To change gear in a portable drill, this fork slides up a fixed 6 mm rod by 17 mm and takes a pair of gears with it, by hand, at standstill and under oil. Measured from the rod's axis at the height of the selector's pin in low gear, the gears' axis lies 26.0 mm inward and 4.5 mm to the back, and their groove runs from 9.5 to 6.0 mm below the pin, with a floor of 29 mm diameter between a lower wheel of 42 mm and an upper one of 37.6. The 4 mm pin points inward, ending 2.7 mm outside the rod's axis, from a selector stem whose face is 8.7 mm outside it; it starts 13 mm in front of the rod and swings 8.5 mm further forward in its half turn, and 2,000 forks are needed a year.

The pin acts in front of the rod and the groove lies inward of it and lower, so the fork is a boss with an arm and a blade in different planes. Investment casting gives that shape nearly finished; only the bore and the slot are cut. The blade rubs in the groove whenever the gears turn, hence phosphor bronze against steel.

The blade is 3.2 mm thick in the 3.5 mm groove. Its hollowed end, of 14.9 mm radius, clears the groove's floor by 0.4 mm and reaches 3.9 mm under the upper gear.

The pin pushes well off the rod, which tilts the fork. A boss 21 mm long with a bore of 6.1 mm limits this: 0.1 x 17 / 21 = 0.08 mm at the blade's far corner, less than its side play of 0.15.

The arm's slot is 4.3 mm wide and lies level, so the pin can swing forward while it lifts. It is open at the front. The arm stops 0.7 mm short of the selector's stem.

CAD program (FreeCAD, mm):

```python
"""Split fork."""

import math

import FreeCAD as App
import Part
from FreeCAD import Vector

X = Vector(1, 0, 0)
Z = Vector(0, 0, 1)
RELIEF_R = 0.5
SPINDLE_Y = -65
MOTOR_Y = -42.5
KNOB_Y = -13
KNOB_Z = -71
KNOB_SEAT = 56
KNOB_WALL = 6.3
SHIFT = 17  # more than the widths of both gears, so that one pair is free before the other meshes
SHIFT_PIN_D = 4
STEM_L = KNOB_WALL + 3
FORK_Z = KNOB_Z - SHIFT / 2
FIRST, HELIX = (0.8, 8, 47, 0.45), 20
A_LOW, A_HIGH = (1, 12, 41, 0.5), (1, 17, 36, 0.2)
B_LOW = (1.25, 15, 46, 0.6)
FINAL = (1.5, 15, 37, 0.55)


def centres(stage, helix=0):
    return stage[0] * (stage[1] + stage[2]) / 2 / math.cos(math.radians(helix))


def meeting(a, from_a, b, from_b):
    """The point at these distances from a and b, to the left of the way from a to b."""
    apart = (b - a).Length
    angle = math.acos((from_a**2 + apart**2 - from_b**2) / (2 * from_a * apart))
    return a + App.Rotation(Z, math.degrees(angle)).multVec(b - a) * (from_a / apart)


MOTOR_AT, SPINDLE_AT = Vector(0, 0, 0), Vector(0, SPINDLE_Y - MOTOR_Y, 0)
OUTPUT_AT = SPINDLE_AT + App.Rotation(Z, 58.2).multVec(X) * centres(FINAL)
CLUTCH_AT = MOTOR_AT + App.Rotation(Z, 164.7).multVec(X) * centres(FIRST, HELIX)
MIDDLE_AT = meeting(CLUTCH_AT, centres(A_LOW), OUTPUT_AT, centres(B_LOW))
ROD_AT = Vector(38, -26, 0)
ROD_D = 6
FORK_BORE, FORK_SLOT, FORK_ARM_H, FORK_RIB = ROD_D + 0.1, SHIFT_PIN_D + 0.3, 17, 5
FORK_PIN_Y, FORK_FACE = KNOB_Y - ROD_AT.y, KNOB_SEAT - STEM_L - 0.7 - ROD_AT.x
FORK_ARM_END = FORK_PIN_Y + SHIFT / 2 + 3
A_Z = -97
A_W = 8
FORK_GROOVE = 3.5
A_HUB = 27
HUB_STEP = 2
A_HIGH_WHEEL = (A_HIGH[0], A_HIGH[2], -A_HIGH[3])


def prism(points, way):
    """A closed polygon, extruded."""
    return Part.Face(Part.makePolygon(points + points[:1])).extrude(way)


def tip_d(module, count, shift):
    return module * (count + 2 + 2 * shift)


def fork_blade(groove_z):
    """The levels of its two faces."""
    return groove_z - FORK_Z + 0.15, groove_z + FORK_GROOVE - FORK_Z - 0.15


def fork(shaft, neck, groove_z, upper_gear):
    """About its rod, with the selector's pin at z = 0: a boss, an arm for the pin, and a ribbed blade for the gear's groove."""
    blade, blade_top = fork_blade(groove_z)
    low, high = min(blade, -FORK_ARM_H / 2), max(blade_top + FORK_RIB, 12)
    reach = shaft.Length
    turn = math.degrees(math.atan2(shaft.y, shaft.x))

    boss = Part.makeCylinder((ROD_D + 4.5) / 2, high - low, Vector(0, 0, low))

    corners = [(3, -3), (FORK_FACE, 3), (FORK_FACE, FORK_ARM_END), (3, FORK_ARM_END)]
    arm = prism([Vector(x, y, -FORK_ARM_H / 2) for x, y in corners], Z * FORK_ARM_H)

    # the blade and its rib are drawn along x, then turned towards the shaft
    side = [(0, 4), (reach - neck / 2 - 4, 4.5), (reach - neck / 2 + 2, 9.5)]
    corners = [(x, -y) for x, y in side] + side[::-1]
    plate = prism([Vector(x, y, blade) for x, y in corners], Z * (blade_top - blade))
    plate = plate.cut(Part.makeCylinder(neck / 2 + 0.4, blade_top - blade + 2, Vector(reach, 0, blade - 1)))
    plate.rotate(Vector(0, 0, 0), Z, turn)

    rib_l = reach - tip_d(*upper_gear) / 2 - 1.2
    rib = Part.makeBox(rib_l, FORK_RIB, FORK_RIB, Vector(0, -FORK_RIB / 2, blade_top))
    middle = blade_top + FORK_RIB / 2
    rib = rib.makeFillet(1, [e for e in rib.Edges if abs(e.CenterOfMass.z - middle) < 0.01])
    rib.rotate(Vector(0, 0, 0), Z, turn)

    casting = boss.multiFuse([arm, plate, rib]).removeSplitter()

    # the foot of the rib, and of the boss on both sides of it
    foot = [
        e
        for e in casting.Edges
        if all(abs(v.Z - blade_top) < 0.01 and math.hypot(v.X, v.Y) < rib_l + 1 for v in e.Vertexes)
    ]
    return casting.makeFillet(RELIEF_R, foot)


def split_fork_casting():
    return fork(Vector(0, 0, 0) - MIDDLE_AT - ROD_AT, A_HUB + HUB_STEP, A_Z + A_W, A_HIGH_WHEEL)


casting = split_fork_casting()

# slot for the selector's pin, open at the end of the arm
r = FORK_SLOT / 2
slot_end = FORK_PIN_Y + 20
lower, upper = Vector(0, FORK_PIN_Y, -r), Vector(0, FORK_PIN_Y, r)
lower_end, upper_end = Vector(0, slot_end, -r), Vector(0, slot_end, r)
slot = Part.Face(
    Part.Wire(
        [
            Part.LineSegment(lower_end, lower).toShape(),
            Part.Arc(lower, Vector(0, FORK_PIN_Y - r, 0), upper).toShape(),
            Part.LineSegment(upper, upper_end).toShape(),
            Part.LineSegment(upper_end, lower_end).toShape(),
        ]
    )
).extrude(X * FORK_FACE)

bore = Part.makeCylinder(FORK_BORE / 2, 40, Vector(0, 0, -20))

result = casting.cut(slot).cut(bore)
Part.show(result)
```
